This tray is the lower half of a slide-in drone battery; 300,000 a year. Measure y from the drone's middle toward the tail, z from the ground.

It slides forward into a tunnel 28.1 mm wide, floor at z 23, mouth at y 52. At home its front face is at y −12. It may stick out to y 64 for gripping. The floor has an opening 7 mm wide from y 47 to 50, with a bar behind it to latch on. Two contact springs push the pack out with 2 N each.

Inside go a cell of 25 × 50 × 7.5 mm, centred at y 16, and a charger board of 24.4 × 15.4 mm with its underside at z 27.7 and 1.8 mm holes at (±10.5, 55.1). Its Micro-USB socket needs 8.6 × 3.6 mm in the rear wall. Two contact clips, 5 mm wide, stand at x ±4 in front and must not be shorted in a pocket. A lid closes it at z 32.6.

Buyers will push this in without looking, so the nose leads itself in: the front corners are cut back 1.5 mm over 2.5 mm, and the floor rises 1 mm over the same length. The tray is 27.7 mm wide, which leaves 0.2 mm a side at the rim. It is ABS with 0.9 mm walls, from a two-plate mould.

The latch is part of the floor: a tongue 15.5 mm wide and 1.3 thick, freed by a slot. Its 0.9 mm barb sits 10.5 mm from the root. Snapping in strains it by 1.5 × 1.3 × 0.9 / 10.5² = 1.6%, which ABS stands. The tongue runs on past the tunnel's mouth, where two ribs give a finger grip.

Three ribs stand 2.4 mm ahead of the front face, so the clips lie sunk between them and a key or coin can't easily bridge them. Two pegs hold the charger board and take the push of the USB plug.

CAD program (CadQuery, mm):

```python
"""Battery case."""

import math
import cadquery as cq

WALL = 1.0
SKIN = 0.9
DRAFT, RIB_DRAFT = 1.0, 0.6
SIDES = (1, -1)
PEG_PLAY = 0.2
PCB = 0.8
SEAM_LOW = 23
PACK_X, PACK_FRONT, PACK_END, PACK_CORNER, PACK_Z, PACK_RIM = 13.85, -12, 62, 2.5, SEAM_LOW, 32.6
PACK_FLOOR = PACK_Z + SKIN
PACK_NOSE, PACK_RAMP = (1.5, 2.5), (1, 2.5)  # lead-ins of the corners and of the floor: across, along
GUARDS = ((0, 1.6), (7.7, 1), (-7.7, 1))  # the contacts lie sunk between these ribs: x, thickness
LATCH_WIDTH = 15.5
LATCH_T = 1.3
LATCH_ROOT = 39.5
LATCH_END = 58
LATCH_Y = 50
BARB = 0.9
PRONG = 2.5
CHARGER_Y = 53.1
CHARGER_Z = 27.7
CHARGER_PEG = (10.5, 2)
CHARGER_HOLE = 1.8
USB_SIZE = (8.6, 3.6)  # opening for a USB Micro-B socket
CONTACT_X = 4
CONTACT_WIDTH = 5
CONTACT_T = 0.3


def lean(height, angle=DRAFT):
    return height * math.tan(math.radians(angle))


def mirrored(half):
    return [*half, *((-x, y) for x, y in reversed(half))]


def rib(x0, x1, y0, y1, root, tip, angle=RIB_DRAFT):
    """A drafted rib, or the pocket of one, sized at its tip."""
    width, length = x1 - x0, y1 - y0
    grow = 2 * lean(abs(tip - root), angle)
    return (
        cq.Workplane("XY", origin=((x0 + x1) / 2, (y0 + y1) / 2, root))
        .rect(width + grow, length + grow)
        .workplane(offset=tip - root)
        .rect(width, length)
        .loft(ruled=True)
    )


def post(x, y, d, root, tip, angle=RIB_DRAFT):
    """A drafted boss, or a cored hole, of diameter d at its tip."""
    return (
        cq.Workplane("XZ", origin=(x, y, 0))
        .polyline([(0, root), (d / 2 + lean(abs(tip - root), angle), root), (d / 2, tip), (0, tip)])
        .close()
        .revolve(360, (0, 0, 0), (0, 1, 0))
    )


def across(profile, x0=-40, x1=40):
    """A side profile (y, z) extruded across the body."""
    return cq.Workplane("YZ", origin=(x0, 0, 0)).polyline(profile).close().extrude(x1 - x0)


def pack_plan(inset=0.0):
    """The corners of the pack's plan, with all sides moved in by inset."""
    nose = math.atan2(PACK_NOSE[1], PACK_NOSE[0])
    corner = inset * math.tan(math.pi / 8)
    return mirrored([
        (PACK_X - PACK_NOSE[0] - inset * math.tan(nose / 2), PACK_FRONT + inset),
        (PACK_X - inset, PACK_FRONT + PACK_NOSE[1] + inset * math.tan(math.pi / 4 - nose / 2)),
        (PACK_X - inset, PACK_END - PACK_CORNER - corner),
        (PACK_X - PACK_CORNER - corner, PACK_END - inset),
    ])


def pack_block(bottom, inset=0.0):
    """The pack's plan from the rim down to bottom, narrowing by the draft."""
    return (
        cq.Workplane("XY", origin=(0, 0, PACK_RIM))
        .polyline(pack_plan(inset))
        .close()
        .workplane(offset=bottom - PACK_RIM)
        .polyline(pack_plan(inset + lean(PACK_RIM - bottom)))
        .close()
        .loft(ruled=True)
    )


def under_ramp(up=0.0):
    """What the lead-in takes from under the pack's nose."""
    rise, run = PACK_RAMP
    return across([(PACK_FRONT + 2 * run, PACK_Z - rise + up), (PACK_FRONT - 2 * run, PACK_Z + 3 * rise + up), (PACK_FRONT - 2 * run, PACK_Z - 5), (PACK_FRONT + 2 * run, PACK_Z - 5)])


def pack_room():
    return pack_block(PACK_FLOOR, SKIN).cut(under_ramp(WALL))


def pack_notches():
    clips = [rib(s * CONTACT_X - CONTACT_WIDTH / 2 - 0.1, s * CONTACT_X + CONTACT_WIDTH / 2 + 0.1, PACK_FRONT - 1, PACK_FRONT + 2, PACK_RIM, PACK_RIM - CONTACT_T - 0.12) for s in SIDES]
    return [*clips, rib(-USB_SIZE[0] / 2, USB_SIZE[0] / 2, PACK_END - 2, PACK_END + 1, PACK_RIM, CHARGER_Z + PCB - 0.4)]


case = pack_block(PACK_Z)
for x, thickness in GUARDS:
    case = case.union(rib(x - thickness / 2, x + thickness / 2, PACK_FRONT - PRONG + 0.1, PACK_FRONT + 0.5, PACK_RIM, PACK_Z))
case = case.cut(under_ramp()).cut(pack_room())
for notch in pack_notches():
    case = case.cut(notch)

for half, end in ((LATCH_WIDTH / 2, LATCH_END), (PACK_X - SKIN, LATCH_ROOT + 3)):  # the tongue and the floor at its root are thicker
    case = case.union(across([(LATCH_ROOT - 7, PACK_FLOOR), (LATCH_ROOT - 5, PACK_Z + LATCH_T), (end, PACK_Z + LATCH_T), (end, PACK_FLOOR)], -half, half))

slot = (  # the slot that frees the latch
    cq.Workplane("XY", origin=(0, 0, PACK_Z))
    .polyline(mirrored([
        (LATCH_WIDTH / 2, LATCH_END),
        (LATCH_WIDTH / 2, LATCH_ROOT),
        (LATCH_WIDTH / 2 + 1, LATCH_ROOT),
        (LATCH_WIDTH / 2 + 1, LATCH_END + 1),
    ]))
    .close()
    .extrude(LATCH_T)
)
case = case.cut(slot)

case = case.union(across([(LATCH_Y - 2.6, PACK_Z), (LATCH_Y - 0.6, PACK_Z - BARB), (LATCH_Y - 0.03, PACK_Z - BARB), (LATCH_Y - 0.02, PACK_Z)], -3, 3))  # the springs push the barb onto the floor's bar
for y in (LATCH_END - 0.8, LATCH_END - 2.8):  # finger grip
    case = case.union(rib(-5, 5, y - WALL / 2, y + WALL / 2, PACK_Z, PACK_Z - BARB))

for s in SIDES:
    x, y = s * CHARGER_PEG[0], CHARGER_Y + CHARGER_PEG[1]
    case = case.union(post(x, y, 2.8, PACK_FLOOR, CHARGER_Z))  # these pegs take the push of the USB plug
    case = case.union(post(x, y, CHARGER_HOLE - PEG_PLAY, CHARGER_Z, CHARGER_Z + PCB - 0.05))
    case = case.union(rib(x - WALL / 2, x + WALL / 2, CHARGER_Y - 6.5, y, PACK_FLOOR, CHARGER_Z))

result = case
```
